A robot's vertical shaft, ground to 20 mm, needs an end stop near each end of its travel. When a drive fails, a rubber ring of 34 mm outside and 21 mm bore, 6 mm thick, strikes a nut, and the stop behind it must pass on an estimated 11 kN. Behind the stop a retaining clip sits in the shaft's groove, standing on average about 1.6 mm proud of the shaft. The stop has to be fitted after the shaft is in place, slid on from its end, and must then stay tight against the clip without rattling. It moves through a tube of 40 mm bore. Inside the machine it is dry and clean. Forty are needed a year.

Two duties are kept apart here. The clip takes the blow, and the ring's clamp only holds it tight against the clip, so the clamp never has to resist 11 kN by friction.

The blow passes through the narrow band where ring and clip touch, about 108 mm². That is some 100 MPa, which C45 steel bears without a dent. The ring is 36 mm across, so it backs the whole rubber ring and leaves 2 mm in the tube, except at the clamp screw. The screw's cap head, 7 mm across and 4 mm high, stands out past the ring's edge to 19.1 mm from the axis; it still clears the tube, but by 0.9 mm only. Its height of 12 mm gives room for one M4 clamp screw across the middle.

A 2 mm slit on one side lets the ring slide on and then close. The screw's head seats in a flat-bottomed hole, with 3.5 mm of steel between it and the slit, and the thread is in the other half. The ring is turned and bored, then drilled and slit from the side.

CAD program (CadQuery, mm):

```python
"""Stop ring."""

import cadquery as cq

QUILL_D = 20
STOP_RING_D, STOP_RING_H = 36, 12
CLAMP_SLIT = 2
CLEAR = {3: 3.4, 4: 4.5, 5: 5.5, 6: 6.6, 8: 9, 10: 11}
COUNTERBORE = {3: 6.2, 4: 8.2, 5: 9.8, 6: 11, 8: 14.5, 10: 17}


def split_clamp(body, back, screw_x, z, m, wide):
    """The quill's bore, a slit toward -x and a screw across it, whose head seats at y = -wide."""
    bore = cq.Workplane("XY", origin=(0, 0, -200)).circle(QUILL_D / 2).extrude(400)
    slit = cq.Workplane("XY", origin=(-(back + 1) / 2, 0, 0)).box(back + 1, CLAMP_SLIT, 400)
    head = cq.Workplane("XZ", origin=(screw_x, -wide, z)).circle(COUNTERBORE[m] / 2).extrude(40 - wide)
    clearance = cq.Workplane("XZ", origin=(screw_x, 0, z)).circle(CLEAR[m] / 2).extrude(40)
    thread = cq.Workplane("XZ", origin=(screw_x, 0, z)).circle(m / 2).extrude(-40)
    return body.cut(bore).cut(slit).cut(head).cut(clearance).cut(thread)


RING_SCREW = (-13.6, 4, 4.5)  # its place, thread and seat

ring = (
    cq.Workplane("XY")
    .circle(STOP_RING_D / 2)
    .extrude(STOP_RING_H)
    .faces("<Z or >Z")
    .edges()
    .chamfer(0.5)
)
ring = split_clamp(ring, STOP_RING_D / 2, RING_SCREW[0], STOP_RING_H / 2, *RING_SCREW[1:])

result = ring
```
